- The last stop of a robot's two largest joints if the control fails. It meets a cast lug and may be ruined, but the castings may not.
- Seat: a blind bore of 22 H7, 36 mm deep, in ductile iron.
- A polyurethane sleeve for a 14 mm pin, 22 mm outside and 18 long, covers the end and takes light touches.
- The lug meets the middle of that sleeve, 41 mm from the seat's face, from either side.
- Energy to absorb: up to 480 J.
- Force on the lug: 40 kN at most. Travel: 20 mm at most.
- 600 a year.

A rigid pin would pass the whole blow to the castings, so this one is meant to bend. The force at which it yields then protects everything else.

I turn it from 42CrMo4 bar, bought quenched and tempered: strong, yet tough enough to bend and not snap. At 750 MPa, the least that such bar has, a 22 mm root yields fully at 22³/6 × 750 / 41 ≈ 32 kN. Taking up 480 J then needs 480 / 32 = 15 mm of travel. But the bar's tensile strength is 1000 to 1200 MPa, and so wide a bend hardens the root toward it: the force can reach 22³/6 × 1200 / 41 ≈ 52 kN, 12 over the 40 allowed.

So a pin left at 22 mm is too strong for the castings, and I turn the 32 mm outside the bore down to 20 mm, with a 1 mm radius at the seat. The lever is then 40 mm, and the force 20³/6 × 750 / 40 = 25 kN at the least and 20³/6 × 1200 / 40 = 40 kN at the most. The 480 J then need 480 / 25 ≈ 19 mm. As the force has nothing to spare, the 20 mm may come out up to 0.2 under size but not over: at 19.8 mm the travel is 19.8 mm, still within the 20.

The shoulder's forward stop needs a change to the arm as well. Its lug has a deeper part, 10 mm behind the face that meets the sleeve, which would reach the bending shank close to its seat after about 12 mm. Only 12 × 25 = 300 J are taken up by then, and the castings would get the rest. I ask the upper arm's designer to set that part back to 20 mm behind the face.

- The shank is 22.04 mm, a press fit over the full 36 mm of the bore.
- Outside the bore it is 20 mm thick for 32 mm, with a 1 mm radius at the seat; it bends at the root.
- A 14 mm tip, 18 long, carries the sleeve against a step.
- The ends are chamfered for pressing in and for fitting the sleeve.

There is no thread for pulling it, so a bent pin has to be gripped and drawn.

CAD program (CadQuery, mm):

```python
"""Stop pin."""

import cadquery as cq


def stop_pin(
    d,
    depth,
    reach,  # from its seat to the buffer
):
    """A tough steel pin that stands on z = 0, with a polyurethane buffer on its tip. The buffer takes a touch at teaching speed; a crash bends the pin, and both are then changed."""
    r, end = (d + STOP_PRESS) / 2, reach + BUFFER_L
    bend, tip = STOP_BEND_D / 2, STOP_TIP_D / 2
    return (
        cq.Workplane("XZ")
        .moveTo(0, -depth)
        .lineTo(r - 1, -depth)
        .lineTo(r, -depth + 1)
        .lineTo(r, 0)
        # the 1 mm radius at the seat is drawn as two cones
        .lineTo(bend + 0.15, 0.5)
        .lineTo(bend, 1)
        .lineTo(bend, reach - 1)
        .lineTo(bend - 1, reach)
        .lineTo(tip + 0.5, reach)
        .lineTo(tip, reach + 0.5)
        .lineTo(tip, end - 1)
        .lineTo(tip - 1, end)
        .lineTo(0, end)
        .close()
        .revolve(360, (0, 0, 0), (0, 1, 0))
    )


STOP_TIP_D = 14
STOP_BEND_D = 20  # up to 0.2 under but never over, as the lug may get 40 kN at most
STOP_PRESS = 0.04
BUFFER_L = 18

result = stop_pin(22, 36, 32)
```
